Two upright cheeks, one on each side, hold the tilting camera in a quadcopter's nose and take the knocks there. We need 20,000 a year, and the same part should fit both sides.

Datum: the camera's tilt axis, y toward the tail, z up, in mm. The cheek stands between a deck, whose top face is at z = −10 and which is 3 thick, and a roof, whose underside is at z = 10 and which is 2 thick. Both plates end at y = −1. Each has a slot 6.15 long and 3.15 wide, centred at y = 14.5, to locate the cheek.

A soft camera mount passes through the cheek and must not turn in it. Its section runs from y = −4.5 to 7.5 and z = −5.5 to 5.5, with corner radii of 4.5 in front and 1.2 behind.

No screws, please: the cheeks should be held once the roof is on.

The slots ask for 3 mm stock, and a nose part needs stiffness, so I mill the cheek from 3 mm carbon-fibre laminate. It is flat with the same outline through its thickness, so it fits either side.

A 6 mm tab at the top and another at the bottom fill the plates' slots. With the roof on, the cheek can't leave, and it needs no screw.

Ahead of the plates the cheek grows taller and covers their front edges, with 0.2 mm between them. It reaches about 11 mm ahead of the tilt axis with large round corners, so a knock slides off.

The window copies the camera mount's section. Its nearly square rear end keeps the mount from turning.

A round cutter can't make the sharp inner corners beside the tabs and at the plates' front edges. Relief holes of 1.6 mm there let the cheek seat fully on both plates.

The model, in CadQuery:

```python
"""Camera cheek. Drawn flat: x is the aircraft's y, and y its height. The camera's tilt axis is at x = -84.5, y = 25.5."""

import cadquery as cq

ARM_T = 6
PLATE_T = 3
TOP_T = 2
BAY_H = 20
Z_BOTTOM = 3.5
Z_ARM = Z_BOTTOM + PLATE_T
Z_MIDDLE = Z_ARM + ARM_T
Z_DECK = Z_MIDDLE + PLATE_T
Z_TOP = Z_DECK + BAY_H
Z_ROOF = Z_TOP + TOP_T
NOSE_POST = (17.7, -80.7)
PIVOT_Y = -84.5
PIVOT_Z = 25.5
CHEEK_T = 3
CHEEK_BACK = -63.5
TAB_Y = -70
TAB_L = 6
DOGBONE_D = 1.6
WINDOW = [(-4.5, -5.5, 4.5), (7.5, -5.5, 1.2), (7.5, 5.5, 1.2), (-4.5, 5.5, 4.5)]  # about the pivot; its square rear end keys the insert


def outline(corners):
    """A plate on XY, CHEEK_T thick, inside the corners (x, y, radius)."""
    plate = cq.Workplane("XY").polyline([c[:2] for c in corners]).close().extrude(CHEEK_T)
    for x, y, *radius in corners:
        if radius:
            plate = plate.edges(cq.selectors.NearestToPointSelector((x, y, CHEEK_T / 2))).fillet(radius[0])
    return plate


def cheek_reliefs():
    """Holes that clear the cutter's radius out of the corners beside the tabs."""
    front, back = TAB_Y - TAB_L / 2 - 0.5, TAB_Y + TAB_L / 2 + 0.5
    return [(x, z) for x in (NOSE_POST[1] - 4.5, front, back) for z in (Z_DECK - 0.5, Z_TOP + 0.5)]


front, back, fork = TAB_Y - TAB_L / 2, TAB_Y + TAB_L / 2, NOSE_POST[1] - 5
edge = [(CHEEK_BACK, Z_DECK, 0.5), (back, Z_DECK), (back, Z_MIDDLE, 0.3), (front, Z_MIDDLE, 0.3), (front, Z_DECK), (fork, Z_DECK), (fork, Z_MIDDLE - 0.3, 0.5),
        (-91, Z_MIDDLE - 0.3, 5), (-96, 19, 9), (-95.4, 30, 10), (-88.5, Z_ROOF - 0.3, 5), (fork, Z_ROOF - 0.3, 0.5), (fork, Z_TOP), (front, Z_TOP),
        (front, Z_ROOF, 0.3), (back, Z_ROOF, 0.3), (back, Z_TOP), (CHEEK_BACK, Z_TOP, 0.5)]
reliefs = cq.Workplane("XY").pushPoints(cheek_reliefs()).circle(DOGBONE_D / 2).extrude(CHEEK_T)
window = outline(WINDOW).translate((PIVOT_Y, PIVOT_Z, 0))

result = outline(edge).cut(reliefs).cut(window)
```
